This part joins a rover's leg to its wheel bearings and holds the gearmotor between them. Sixteen a year.

Zero is the leg's outer face. The leg has a 36 mm bore, and four M3 screws come through it on a 42 mm circle at 45°, reaching 6 mm past the face. The gearhead is 32 mm across; its front lies at 37 mm, with a 16 mm pilot 2 mm long and four M3 threads on 26 mm. The wheel's bearing carrier seats at 41.5 mm. It has a 34 mm pilot reaching 1.3 mm back, and four M3 screws on 42 mm at 30, 150, 210 and 330°, 6 mm long beyond its flange.

A dust skirt of 51 mm bore turns with the wheel and covers everything beyond 36 mm. The wheel puts 75 N on the carrier at 49 mm, and the motor reacts with 4.4 N m. The yard is full of basalt dust.

Every neighbour is centred on one axis, so this is a turned tube with a spigot, a floor and a recess, cut from 6061 bar. A 36 mm spigot, 2 mm long, centres it in the leg. The 33 mm bore clears the gearhead by 0.5 mm all round.

The floor is 3 mm thick. The bearing carrier ends 0.2 mm beyond it, so the gearhead's screws are countersunk flush. A 34 mm recess, 1.5 mm deep, centres the carrier.

The outside is 50 mm, which leaves 0.5 mm under the dust skirt. A groove 1.5 mm wide and 1 mm deep runs there and holds grease to catch what gets in. The 8.5 mm wall takes M3 threads 7.5 mm deep from both ends, with at least 2.5 mm of metal inside them and 1.5 mm outside, under the groove.

The wheel's 75 × 49 = 3.7 N m of bending is little for such a tube. The screw circle sets the wall, not strength.

The part in CadQuery (millimetres):

```python
"""Drive housing."""

from math import cos, radians, sin
import cadquery as cq

ROCKER_Y = 133


def bolt_circle(d, count, start=45):
    return [(d / 2 * cos(radians(start + 360 * k / count)), d / 2 * sin(radians(start + 360 * k / count))) for k in range(count)]


SLIP = 0.04
EDGE = 0.3
LEAD = 0.5
PITCH = {1.6: 0.35, 2: 0.4, 2.5: 0.45, 3: 0.5, 4: 0.7}
CLEAR = {1.6: 1.8, 2: 2.4, 2.5: 2.9, 3: 3.4, 4: 4.5}
SINK = {3: 6.72, 4: 8.96}  # ISO 10642 heads
GREASE_GROOVE = (1.5, 1)
DRIVE_D, DRIVE_BORE, DRIVE_SPIGOT, SPIGOT_H = 50, 33, 36, 2
DRIVE_PCD = 42
DRIVE_SCREWS = bolt_circle(DRIVE_PCD, 4)
NOSE_ANGLES = (30, 150, 210, 330)
NOSE_SCREWS = [bolt_circle(DRIVE_PCD, 1, a)[0] for a in NOSE_ANGLES]
GEARHEAD_Y = 178
GEARHEAD_PILOT = 16
GEARHEAD_SCREWS = bolt_circle(26, 4, 0)
HOUSING_WALL, NOSE_PILOT, NOSE_RECESS = 3, 34, 1.5
NOSE_Y = GEARHEAD_Y + HOUSING_WALL + NOSE_RECESS
LEG_T = 16


def turned(points):
    """A piece turned about Z from its (radius, z) corners."""
    return cq.Workplane("XZ").polyline(points).close().revolve(360, (0, 0, 0), (0, 1, 0))


def tapped(points, m, depth, z=0):
    """Blind threads down from z, drilled two pitches deeper; each ends in the drill's point."""
    d, deep = m - PITCH[m], depth + 2 * PITCH[m]
    thread = turned([(0, 0), (m / 2, 0), (m / 2, -depth), (d / 2, -depth), (d / 2, -deep), (0, -deep - 0.3 * d)]).val()
    return (
        cq.Workplane("XY", origin=(0, 0, z))
        .pushPoints(points)
        .eachpoint(lambda loc: thread.moved(loc), useLocalCoordinates=True)
    )


def grease_groove(z):
    """Corners of a groove in the drive's barrel, from z up."""
    (width, depth), r = GREASE_GROOVE, DRIVE_D / 2
    return [(r, z), (r - depth, z), (r - depth, z + width), (r, z + width)]


HOUSING_Y = ROCKER_Y + LEG_T / 2
HOUSING_L, HOUSING_THREAD = NOSE_Y - HOUSING_Y, 7.5
HOUSING_GROOVE = HOUSING_L - 2 * GREASE_GROOVE[0]

spigot, floor = (DRIVE_SPIGOT - SLIP) / 2, GEARHEAD_Y - HOUSING_Y
housing = turned([
    (DRIVE_BORE / 2, -SPIGOT_H + EDGE),
    (DRIVE_BORE / 2 + EDGE, -SPIGOT_H),
    (spigot - LEAD, -SPIGOT_H),
    (spigot, -SPIGOT_H + LEAD),
    (spigot, 0),
    (DRIVE_D / 2 - EDGE, 0),
    (DRIVE_D / 2, EDGE),
    *grease_groove(HOUSING_GROOVE),
    (DRIVE_D / 2, HOUSING_L - EDGE),
    (DRIVE_D / 2 - EDGE, HOUSING_L),
    (NOSE_PILOT / 2 + EDGE, HOUSING_L),
    (NOSE_PILOT / 2, HOUSING_L - EDGE),
    (NOSE_PILOT / 2, floor + HOUSING_WALL),
    (GEARHEAD_PILOT / 2, floor + HOUSING_WALL),
    (GEARHEAD_PILOT / 2, floor + EDGE),
    (GEARHEAD_PILOT / 2 + EDGE, floor),
    (DRIVE_BORE / 2, floor),
])
# the countersinks run on 1 above the wall, into the side of the nose's pilot
housing = (
    housing.copyWorkplane(cq.Workplane("XY", origin=(0, 0, floor + HOUSING_WALL + 1)))
    .pushPoints(GEARHEAD_SCREWS)
    .cskHole(CLEAR[3], SINK[3] + 2, 90)
)
housing = housing.cut(tapped(NOSE_SCREWS, 3, HOUSING_THREAD, HOUSING_L))
housing = housing.cut(tapped(DRIVE_SCREWS, 3, HOUSING_THREAD).mirror("XY"))

result = housing
```
